- Two of these carry a tow tractor's 180 kg battery, which slides in from the left through a window in the chassis.
- Datum: the middle of the battery, and the top of the 15 mm steel floor plate under it.
- Battery: 840 long across the tractor, 370 wide, 277 high over its sockets, on plastic skids. At its left end a 6 mm foot has holes for M10 x 25 screws, 445 left of the middle and 130 to each side. A like foot at its right end slides under a ledge of the chassis, whose underside is 36.5 above the plate, and is held down there. The battery's case stops against the ledge's edge, 420 right of the middle.
- Window: from 25 to 313 above the plate. The frame round it begins 479 left of the middle.
- Cables cross the plate between 308 and 392 right of the middle; that way stays free.
- Jolts from yard joints, and water on the plate.
- 200 a year.

Height comes first. The battery must clear the window's lower edge at 25, and its sockets must pass under the upper one: 313 − 277 = 36. A rail 30 high leaves 5 mm below and 6 above. It brings the top of the right foot to 30 + 6 = 36, 0.5 mm under its ledge. Rolled bar may be 1 mm thicker than that, so the ledge is welded in after the rails, set 6.5 above their tops with a gauge.

I use 60 × 30 flat bar in S235, sawn to length and welded to the floor plate. The 60 mm width gives the plastic skids a broad track, and the solid bar has room for a thread: the M10 x 25 screw reaches 19 mm into it below the battery's foot.

The rail runs from 300 right of the middle to 470 left, 770 in all. On the right it stops 8 mm short of the cables' way. The battery's end overhangs there, but its centre of mass stays well inside the rails. On the left it stops 9 mm short of the window's frame.

The M10 hole is both drilled and tapped after welding, through a jig that spans the two rails and butts against the ledge, with its bushes 260 apart and 420 + 445 = 865 from the ledge, so that the pair matches the holes in the battery's foot.

CAD program (CadQuery, mm):

```python
"""Battery rail.

x points to the left from the battery's middle. The origin is on the rail's top and centre line:
30 above the floor plate, and 130 to one side of the battery's middle.
"""

import cadquery as cq

BATTERY_RAIL = (60, 30)
BATTERY_RAIL_X = (-300, 470)
BATTERY_BOLTS = (445, 130)

result = (
    cq.Workplane("XY")
    .moveTo(sum(BATTERY_RAIL_X) / 2, 0)
    .rect(BATTERY_RAIL_X[1] - BATTERY_RAIL_X[0], BATTERY_RAIL[0])
    .extrude(-BATTERY_RAIL[1])
    .moveTo(BATTERY_BOLTS[0], 0)
    .hole(10, BATTERY_RAIL[1])
)
```
